In a welding robot's elbow, a hollow shaft carries torque from a belt pulley to a reducer's input, while a guard tube of 16 mm outside diameter with cables in it, which doesn't spin with the shaft, passes through the middle. Measured from the shaft's pulley end, the pulley (25 mm bore, 14 mm wide, with a 5 × 3 × 12 mm key) sits from 3 to 17 mm, a 25 × 37 × 7 bearing from 23 to 30 mm, and the reducer's plain 25 mm bore from 236 to 270 mm. The shaft turns at up to 3,333 rpm with 3.7 N m at peak, it must go into the reducer without any pressing force on that unit's bearings, and 40 are needed a year.

Torque is no problem for a tube this size: 3.7 N m in a 25 mm tube with an 18 mm bore gives under 2 MPa. The fits decide the shape. The bore leaves 1 mm all round the guard tube, and 1.7 mm of wall under the keyseat.

I turn it from 28 mm C45 bar and leave the middle at that diameter. The step at 30 mm is then the bearing's shoulder, and only the two ends need grinding. The first 30 mm are ground to 25.01 mm, a light press for the bearing and a close seat for the pulley.

The last 34 mm are 24.97 mm. They slide into the reducer's bore and are held by retaining compound in the 0.03 mm gap, at about 0.1 MPa of shear, so the tube isn't pressed into the reducer. The milled keyseat has round ends, so the key can't creep along the shaft. At peak torque the key's flank sees about 35 MPa.

CAD program (FreeCAD, mm):

```python
"""Drive tube."""

import FreeCAD as App
import Part
from FreeCAD import Vector

BEARING_FIT = 0.01
BOND_GAP = 0.03
ELBOW_BACK = -100
J4_SEAT_X = 130
DRIVE_TUBE_D, DRIVE_TUBE_STOCK, DRIVE_TUBE_BORE, DRIVE_TUBE_X, DRIVE_TUBE_L = 25, 28, 18, -130, 270
DRIVE_KEY_L = 12
DRIVE_KEY_Z = 10
INPUT_COVER_T = 12
R4_BACK = 12
KEYS = {8: (3, 3), 14: (5, 5), 19: (6, 6), 22: (6, 6), 25: (5, 3), 32: (10, 8), 35: (10, 8), 40: (12, 8)}  # DIN 6885; the low form on the drive tube
X = Vector(1, 0, 0)
Z = Vector(0, 0, 1)


def turned(profile):
    """Revolves a profile of (diameter, height) about the z axis."""
    points = [Vector(d / 2, 0, z) for d, z in profile]
    face = Part.Face(Part.makePolygon(points + points[:1]))
    return face.revolve(Vector(0, 0, 0), Z, 360)


def keyseat_floor(shaft, z):
    """Where a loose key lies in a shaft along z; the placement's x runs along the shaft."""
    return App.Placement(Vector(shaft / 2 - 0.6 * KEYS[shaft][1], 0, z), App.Rotation(Z, Vector(0, -1, 0), X, "ZXY"))


def round_key(shaft, on):
    """A key with round ends, or its keyseat."""
    width, height = KEYS[shaft]
    r = width / 2
    x = DRIVE_KEY_L / 2 - r
    outline = Part.Wire([
        Part.LineSegment(Vector(-x, -r, 0), Vector(x, -r, 0)).toShape(),
        Part.Arc(Vector(x, -r, 0), Vector(x + r, 0, 0), Vector(x, r, 0)).toShape(),
        Part.LineSegment(Vector(x, r, 0), Vector(-x, r, 0)).toShape(),
        Part.Arc(Vector(-x, r, 0), Vector(-x - r, 0, 0), Vector(-x, -r, 0)).toShape(),
    ])
    key = Part.Face(outline).extrude(Z * height)
    key.Placement = on
    return key


J4_KEYSEAT = keyseat_floor(DRIVE_TUBE_D, DRIVE_KEY_Z)
DRIVE_TUBE_SEATS = ((DRIVE_TUBE_D + BEARING_FIT, ELBOW_BACK - DRIVE_TUBE_X), (DRIVE_TUBE_D - BOND_GAP, DRIVE_TUBE_X + DRIVE_TUBE_L - J4_SEAT_X + R4_BACK + INPUT_COVER_T))

(d, shoulder), (nose, reach) = DRIVE_TUBE_SEATS
neck = DRIVE_TUBE_L - reach
tube = turned([(DRIVE_TUBE_BORE, 0), (d - 1, 0), (d, 0.5), (d, shoulder), (DRIVE_TUBE_STOCK, shoulder), (DRIVE_TUBE_STOCK, neck),
               (nose, neck), (nose, DRIVE_TUBE_L - 0.5), (nose - 1, DRIVE_TUBE_L), (DRIVE_TUBE_BORE, DRIVE_TUBE_L)])
tube = tube.cut(round_key(DRIVE_TUBE_D, J4_KEYSEAT))

result = tube
Part.show(result)
```
